A pallet conveyor carries its own air valves, under one rail where forklifts don't reach. They need a mounting.

Datum is the middle of the mounting's top edge, at the underside of the rail's flange, 382 mm above the floor.

- **Valve terminal:** 190 x 60 mm, centred 65 mm down, with M5 screws 85 mm to each side. Five pairs of hoses leave its back at 28 mm pitch, 9 mm above and below its centre line. Between the two hoses of each pair leaves a 4 mm lead from the cylinders' switches.
- **Filter regulator:** 70 mm to one side and 155 mm down, with M5 screws 30 mm either side of its centre. Its bowl hangs 100 mm below that.

Together they weigh 1.6 kg. Somebody will pull on a hose, so reckon with 100 N at the bottom. Keep 80 mm free above the floor for cleaning. Make 40 a year.

Both units screw on from the front and the hoses leave at the back, so a single flat plate hung from the rail is enough. It is mild steel, 300 mm wide, 270 mm deep and 5 mm thick, welded along its top edge.

The depth covers the filter's bowl, which ends 255 mm down, and still leaves 112 mm above the floor. A pull of 100 N at the lower edge bends it most at the top of the hoses' window, where 160 mm of width is left: 22 N m over 160 x 5² / 6 = 667 mm³ is 33 MPa.

The hoses and leads pass through one window of 140 x 32 mm behind the valve terminal. It spans all five valves and stops 15 mm short of the screws' centres; the terminal's base covers it. 

The four screw holes are tapped M5 in the plate, as nuts behind it would be hard to reach. The laser cuts the outline and window, and the screw holes are drilled in a jig.

The part in FreeCAD (millimetres):

```python
"""Valve plate, drawn lying on its back: y points up the hung plate, and its front face is at z = 0."""

import FreeCAD as App
import Part
from FreeCAD import Vector

VALVE_PLATE = (300, 270, 5)
MANIFOLD_Z, MANIFOLD_SCREWS, FILTER_AT, FILTER_SCREWS = -65, [(-85, 0), (85, 0)], (-70, -155), [(-30, 0), (30, 0)]

width, height, t = VALVE_PLATE
plate = Part.makeBox(width, height, t, Vector(-width / 2, -height, -t))

window = Part.makeBox(140, 32, t + 2, Vector(-70, MANIFOLD_Z - 16, -t - 1))  # for the hoses and leads
window = window.makeFillet(5, [e for e in window.Edges if e.BoundBox.ZLength > t])

points = [(y, MANIFOLD_Z + z) for y, z in MANIFOLD_SCREWS] + [(y - FILTER_AT[0], FILTER_AT[1] + z) for y, z in FILTER_SCREWS]
holes = [Part.makeCylinder(5 / 2, t + 2, Vector(x, y, -t - 1)) for x, y in points]

result = plate.cut([window] + holes)
Part.show(result)
```
